We need the inner half of a telescopic side member, two for each machine and 4,000 a year. It links a hip hinge to a sliding outer rail under a patient's thigh.

Measure from the hip pivot. Your part starts on the hinge fitting's flat wall at 23 mm. The outer rail has a 21 x 21 mm bore. Its mouth is at 26 mm when set short and at 126 mm when set long. Its six lock holes are 8.5 mm across and 20 mm apart, and the one furthest from the hip is at 212 mm when set short. The lock is a bought spring clip with an 8 mm button, which sits inside your part. When set short, stay short of the knee fitting at 272 mm.

The lock carries about 350 N along the member. At the rail's mouth, set long, bending can reach 22 N m.

A 20 x 20 x 1.5 tube slides in the 21 mm bore with 0.5 mm a side before coating, and its hollow takes the spring clip. It is 6063-T6, sawn to 199 mm, with one drilled hole.

The 8.3 mm button hole is at 212 mm, so the button meets the rail's furthest hole at the shortest setting. The tube runs 10 mm past it, to 222 mm. At the longest setting 222 - 126 = 96 mm is still inside the rail, nearly five times the tube's width, which keeps the joint from rocking much.

The section modulus is about 610 mm³, so 22 N m gives 36 MPa at the rail's mouth. The button presses on the hole's edge with 350 / (8 x 1.5) = 29 MPa. Both are low for this alloy, so a thicker wall would only add weight and take room from the clip.

The model, in CadQuery:

```python
"""Thigh slide."""

import cadquery as cq

TUBE_R = 2
SLIDE, SLIDE_WALL = 20, 1.5
HIP_WALL_X = 21
BRACKET_T = 2
BUTTON_HOLE = 8.3
THIGH_LOCK_X = 212
SLIDE_NOSE = 10
THIGH_SLIDE_X = (HIP_WALL_X + BRACKET_T, THIGH_LOCK_X + SLIDE_NOSE)


def rounded_bar(ends, size, r):
    """A square bar along x with rounded long edges."""
    return (
        cq.Workplane("YZ", origin=(ends[0], 0, 0))
        .rect(size, size)
        .extrude(ends[1] - ends[0])
        .edges("|X")
        .fillet(r)
    )


def slide_tube(ends, button_x):
    """The inner tube of a telescope, with its snap button's hole on +z."""
    bore = rounded_bar(ends, SLIDE - 2 * SLIDE_WALL, TUBE_R - SLIDE_WALL)
    button_hole = (
        cq.Workplane("XY", origin=(button_x, 0, SLIDE / 2))
        .circle(BUTTON_HOLE / 2)
        .extrude(-2 * SLIDE_WALL)
    )
    return rounded_bar(ends, SLIDE, TUBE_R).cut(bore).cut(button_hole)


result = slide_tube(THIGH_SLIDE_X, THIGH_LOCK_X)
```
